This is the inner wall of the left column, which carries half the robot's head and all of its gripper lift. Its inner face is at x -133. Places are (y, z) from the floor under the axle, y rearward.

- Chassis: M5 at (-14, 210), (76, 210), (-4, 225), (86, 225); 4 mm dowels at (0, 210) and (72, 225), spacing within 0.12; 23 N m. A plug 55 x 16 passes at (36, 216).
- Crossbeam: M4 at (68, 1030), (84, 1095), (143, 1030), (143, 1095); 20 mm grommet at (115, 1062).
- Lift blocks: M4 at y 74 and 139, z 396 and 925.
- Limit switches: M2 at y 71.25 and 80.75, z 442.75 and 872.55.
- A 12 mm tongue travels at y 96; the carriage behind it sweeps z 451 to 864. Under the carriage the lead nut's plate, which the motor drives, comes down to z 445, and the heads of its screws to z 442. Screws hang from the carriage to z 408, but only its weight and two springs press it down, with about 50 N, and a switch then stops the motor. No finger may be sheared.
- Covers, y 36 to 156 above z 347, lean 70 forward over the 151 below, and their front leans back 34 from z 966 to 1111; a 40 mm speaker sits behind their top. M3 screws.

Forty a year.

One folded sheet can hold the lift, the head and the covers in line, so I make it from 2 mm 5052, laser-cut, with 20 mm flanges along front and rear. The flanges stiffen it and carry the covers' clinch nuts. The lower part leans forward with its cover, and a further flange near the top holds the speaker.

The tongue's slot is 14 mm wide. It runs 25 mm past the carriage at the top and 25 mm past the screw heads under the nut's plate at the bottom, which leaves room for a finger. The plate comes down to z 445.3 and the 3 mm heads of its screws to z 442.3, so the slot ends at z 417.3. Measured from the carriage alone it would end at z 426.3, which leaves 16 mm under the heads, 9 too few.

Two round dowel holes would jam with 0.12 mm of error in their spacing. So only the front one is round, reamed with 0.02 mm of play. The rear one is a slot, 6 x 4.2 mm, that points at the front dowel: it stops rotation and forgives the spacing. Both are masked from the powder coat.

The limit switches' M2 screws are countersunk on the gripper's side.

The part in CadQuery (millimetres):

```python
"""Left column plate. Its origin lies on its inner face, at the covers' front edge and seam: x -133, y 36, z 347 from the floor under the axle. The axes point the same way."""

import math
import cadquery as cq

THIN = 1.5
SHEET = 2  # chassis and brackets
BEND_R = 2  # inside
EDGE_R = 2  # free corners of blanks
CLEAR = {2: 2.4, 4: 4.5, 5: 5.5}
CLINCH = {3: 4.2}  # holes of self-clinching nuts and standoffs
DOWEL_PLAY = 0.02  # an ISO 2338 dowel is pressed into one piece and has this play in the other
SINK_D = {2: 4.6}  # countersinks for ISO 10642
GROMMET_HOLE = 20
COLUMN_SOCKET = (36, 216)  # the column's harness unplugs here
SWITCH_HOLES, SWITCH_REACH = 9.5, 11.25  # subminiature lever switch; its free lever stands so far above its holes
SWITCH_PRESS = 2.7  # it trips after 2.1 and bottoms after 2.9
COLUMN_Y, SEAM_Z = 36, 347
COLUMN_D = 120
KNEE, COLUMN_TOP, TOP_LEAN = 619, 764, 34  # above the knee the front leans back
FOOT_DROP = 151
FOOT_LEAN = 70
FOOT_SLOPE, TOP_SLOPE = FOOT_LEAN / FOOT_DROP, TOP_LEAN / (COLUMN_TOP - KNEE)
COLUMN_FLANGE, COVER_SCREW_X = 20, 11
COVER_SCREW_Z, FOOT_SCREW_Z = (25, 310, 598), (-23, -87)
SPEAKER_SET, SPEAKER_AT, SPEAKER_CUT, SPEAKER_HOLES = 7.5, (33, 101), 37, 33
COLUMN_SCREWS = [(-14, 210), (76, 210), (-4, 225), (86, 225)]
COLUMN_DOWELS, COLUMN_DOWEL = [(0, 210), (72, 225)], (4, 8)
COLUMN_SLOT = (6, COLUMN_DOWEL[0] + 0.2)  # the front dowel locates a column; the rear one clocks it, in a slot that points at the front one
COLUMN_WINDOW = (58, 19)  # for the harness's plug
BEAM_SCREWS = [(68, 1030), (84, 1095), (143, 1030), (143, 1095)]
BEAM_PASS = (115, 1062)
LIFT_TRAVEL = 350
LIFT_Y = 96
LIFT_BLOCK, LIFT_ENDS = (42, 98, 16), (404, 917)  # size and inner faces of the end blocks
BLOCK_SCREWS = [(LIFT_Y + y, z + LIFT_BLOCK[2] / 2) for z in (LIFT_ENDS[0] - LIFT_BLOCK[2], LIFT_ENDS[1]) for y in (-22, 43)]
CARRIAGE_H, CARRIAGE_Z = 60, 454
LIFT_SWITCHES = [(76, CARRIAGE_Z - SWITCH_REACH), (76, CARRIAGE_Z + CARRIAGE_H + LIFT_TRAVEL - SWITCH_PRESS + SWITCH_REACH)]
SLOT_W = 14
NUT_DROP = 4 + SHEET + 3  # the lead nut's flange, its plate and the heads of its screws reach so far under the carriage
SLOT_Z = (CARRIAGE_Z - SWITCH_PRESS - NUT_DROP - 25, CARRIAGE_Z + CARRIAGE_H + LIFT_TRAVEL + 25)  # its ends stay 25 from the carriage and from the screw heads under the nut's plate (ISO 13854)

SET_BACK = BEND_R + SHEET  # from a sharp corner to the start of its bend


def within(points):
    """Places (y, z) of the robot as seen from the plate."""
    return [(y - COLUMN_Y, z - SEAM_Z) for y, z in points]


def leaning(y, drop):
    """A point of the foot, which leans forward over the wheel."""
    return y - drop * FOOT_SLOPE, -drop


def speaker_edge(z, behind=SPEAKER_SET):
    return (z - KNEE) * TOP_SLOPE + behind * math.hypot(1, TOP_SLOPE), z


def flange(a, b, reach):
    """A square-ended flange with its bend, on the sharp edge from a to b. The wall lies to the left of the edge."""
    start, end = cq.Vector(0, *a), cq.Vector(0, *b)
    outer = SET_BACK * (1 - math.sqrt(0.5))
    inner = SET_BACK - BEND_R * math.sqrt(0.5)
    return (
        cq.Workplane(cq.Plane(start, (-1, 0, 0), end - start))
        .moveTo(0, SET_BACK)
        .threePointArc((outer, outer), (SET_BACK, 0))
        .lineTo(reach, 0)
        .lineTo(reach, SHEET)
        .lineTo(SET_BACK, SHEET)
        .threePointArc((inner, inner), (SHEET, SET_BACK))
        .close()
        .extrude((end - start).Length)
        .faces("<X")
        .edges()
        .filter(lambda e: e.Length() < SHEET + 1)
        .fillet(EDGE_R)
    )


def bore(body, plane, points, diameter, depth=8):
    return body.copyWorkplane(cq.Workplane(plane)).pushPoints(points).hole(diameter, depth)


def window(at, width, height, radius):
    return (
        cq.Workplane("YZ", origin=(0, *at))
        .rect(width, height)
        .extrude(-SHEET)
        .edges("|X")
        .fillet(radius)
    )


# The inner wall, up to its bends
front, rear, top, bottom = THIN + SET_BACK, COLUMN_D - THIN - SET_BACK, COLUMN_TOP - 2, FOOT_DROP - 4
inset = front * math.hypot(1, FOOT_SLOPE)
shift = (inset - front) / FOOT_SLOPE
step = KNEE + 48
step_y = 48 * TOP_SLOPE + 2
wall = [
    leaning(inset, bottom),
    leaning(COLUMN_D - inset, bottom),
    (rear, shift),
    (rear, top),
    speaker_edge(top, SPEAKER_SET + SET_BACK),
    speaker_edge(step, SPEAKER_SET + SET_BACK),
    (step_y, step),
    (front, KNEE - 2 + SET_BACK * (step - KNEE + 2) / (step_y - THIN)),
    (front, -shift),
]
plate = (
    cq.Workplane("YZ")
    .polyline(wall)
    .close()
    .extrude(-SHEET)
    .edges(cq.selectors.NearestToPointSelector((-SHEET / 2, step_y, step)))
    .fillet(EDGE_R)
)

# Flanges for the covers and the speaker
front, rear = THIN, COLUMN_D - THIN
inset = THIN * math.hypot(1, FOOT_SLOPE)
for a, b, reach in (
    ((front, KNEE - 6), (front, 6), COLUMN_FLANGE),
    ((rear, 6), (rear, top - 2), COLUMN_FLANGE),
    (leaning(inset, 8), leaning(inset, bottom - 8), COLUMN_FLANGE),
    (leaning(COLUMN_D - inset, bottom - 8), leaning(COLUMN_D - inset, 8), COLUMN_FLANGE),
    (speaker_edge(KNEE + 124), speaker_edge(KNEE + 70), 56),
):
    plate = plate.union(flange(a, b, reach))

# Cover screws, through the front and rear flanges
plate = bore(plate, cq.Plane.named("XZ"), [(-COVER_SCREW_X, z) for z in COVER_SCREW_Z], CLINCH[3], COLUMN_D)
for y, way in ((0, -1), (COLUMN_D, 1)):
    foot_face = cq.Plane((0, y, 0), (1, 0, 0), (0, way, -way * FOOT_SLOPE))
    foot_screws = [(-COVER_SCREW_X, -way * z * math.hypot(1, FOOT_SLOPE)) for z in FOOT_SCREW_Z]
    plate = bore(plate, foot_face, foot_screws, CLINCH[3])

# Speaker
speaker_face = cq.Workplane(cq.Plane((0, 0, KNEE), (1, 0, 0), (0, -1, TOP_SLOPE))).workplane(offset=-SPEAKER_SET).plane
speaker_x, speaker_y = -SPEAKER_AT[0], SPEAKER_AT[1]
speaker_screws = [(speaker_x - k * SPEAKER_HOLES / 2, speaker_y + k * SPEAKER_HOLES / 2) for k in (1, -1)]
plate = bore(plate, speaker_face, [(speaker_x, speaker_y)], SPEAKER_CUT)
plate = bore(plate, speaker_face, speaker_screws, CLINCH[3])

# Holes that both columns have in their walls
inner_face = cq.Plane.named("YZ")
front_dowel, rear_dowel = within(COLUMN_DOWELS)
slot_angle = math.degrees(math.atan2(rear_dowel[1] - front_dowel[1], rear_dowel[0] - front_dowel[0]))
plate = bore(plate, inner_face, within(COLUMN_SCREWS), CLEAR[5])
plate = bore(plate, inner_face, within(BEAM_SCREWS), CLEAR[4])
plate = bore(plate, inner_face, [front_dowel], COLUMN_DOWEL[0] + DOWEL_PLAY)
plate = bore(plate, inner_face, within([BEAM_PASS]), GROMMET_HOLE)
plate = (
    plate.copyWorkplane(cq.Workplane("YZ"))
    .pushPoints([rear_dowel])
    .slot2D(*COLUMN_SLOT, slot_angle)
    .cutBlind(-SHEET)
)
plate = plate.cut(window(within([COLUMN_SOCKET])[0], *COLUMN_WINDOW, EDGE_R))

# The lift's slot, end blocks and switches
plate = plate.cut(window(within([(LIFT_Y, sum(SLOT_Z) / 2)])[0], SLOT_W, SLOT_Z[1] - SLOT_Z[0], 1))
plate = bore(plate, inner_face, within(BLOCK_SCREWS), CLEAR[4])
# A switch's screws lie flush in the far side of its sheet.
switch_screws = [(y + k * SWITCH_HOLES / 2, z) for y, z in within(LIFT_SWITCHES) for k in (1, -1)]
plate = (
    plate.copyWorkplane(cq.Workplane("YZ"))
    .pushPoints(switch_screws)
    .cskHole(CLEAR[2], SINK_D[2], 90, SHEET)
)

result = plate
```
